The side guard of a press brake is an upright tray of 2 mm sheet, open at the top, which has to be closed and braced. Measured outward from the frame's side wall, the tray's inner faces are at 2 and 649 mm; front to back, the roof has 223 mm. The tray's upper edge is not level: from the wall out to 243 mm it is 100 mm lower than beyond that. The socket for a door's upper pivot, 24 mm in diameter, sits under the high part at its front outer corner, and the door pulls on it sideways with about 50 N. The tray's folded corners have a 2 mm inside radius. Each machine has a left and a right guard, which are mirror images, so 300 roofs are needed a year.

Because the tray's edge has a step, the roof follows it: a high shelf, a 100 mm drop and a low shelf, made from one strip with two bends. The drop also stiffens the strip across its width, close to where the tray would otherwise flex. It is 2 mm DC01 like the tray, so the two weld together easily, and they are powder coated as one.

The strip is 223 mm deep and, once folded, about 647 mm long, with 0.1 mm of play at each end. Folding doesn't hold that: half a degree of lean in the drop alone changes the length by 0.9 mm. A strip that comes out too long still needs no trimming, as its drop can be leaned by that much to let it in. All four corners are clipped by 3 mm, which keeps them off the tray's bend radii.

There are no holes, and front and back are alike. The same piece turned half round therefore fits the opposite guard, and one cutting program serves all 300. The pivot's socket is welded to the underside and to the tray, so the 50 N goes into the roof along its plane, where sheet is stiff.

The model, in CadQuery:

```python
"""Guard roof, drawn for the right guard.

x counts outward from the machine's middle, with the frame's side wall at x = 1315;
y counts from the middle of the roof's depth, and z upward from the floor.
"""

import cadquery as cq

BETWEEN_HOUSINGS = 2540
HOUSING_T = 45
HOUSING_IN = BETWEEN_HOUSINGS / 2
HOUSING_OUT = HOUSING_IN + HOUSING_T
GUARD_T = 2
GUARD_OUT = 1966
GUARD_Y = (213, 440)
GUARD_Z = (365, 1860)
GUARD_NOTCH = (1558, 1760)
GUARD_INSIDE = (HOUSING_OUT + GUARD_T + 0.1, GUARD_OUT - GUARD_T - 0.1)


(x, z), top, (front, back), t = GUARD_NOTCH, GUARD_Z[1], GUARD_Y, GUARD_T
left, right = GUARD_INSIDE

# The folded sheet, with bends of inside radius t
roof = (
    cq.Workplane("XZ")
    .moveTo(right, top)
    .lineTo(x + 2 * t, top)
    .tangentArcPoint((-2 * t, -2 * t), relative=True)
    .lineTo(x, z + t)
    .tangentArcPoint((-t, -t), relative=True)
    .lineTo(left, z)
    .lineTo(left, z - t)
    .lineTo(x - t, z - t)
    .tangentArcPoint((2 * t, 2 * t), relative=True)
    .lineTo(x + t, top - 2 * t)
    .tangentArcPoint((t, t), relative=True)
    .lineTo(right, top - t)
    .close()
    .extrude((back - front) / 2 - t, both=True)
)

# Takes the corners off a plate that lies in the guard's bends.
roof = roof.faces("<X or >X").edges("|Z").chamfer(1.5 * GUARD_T)

result = roof
```
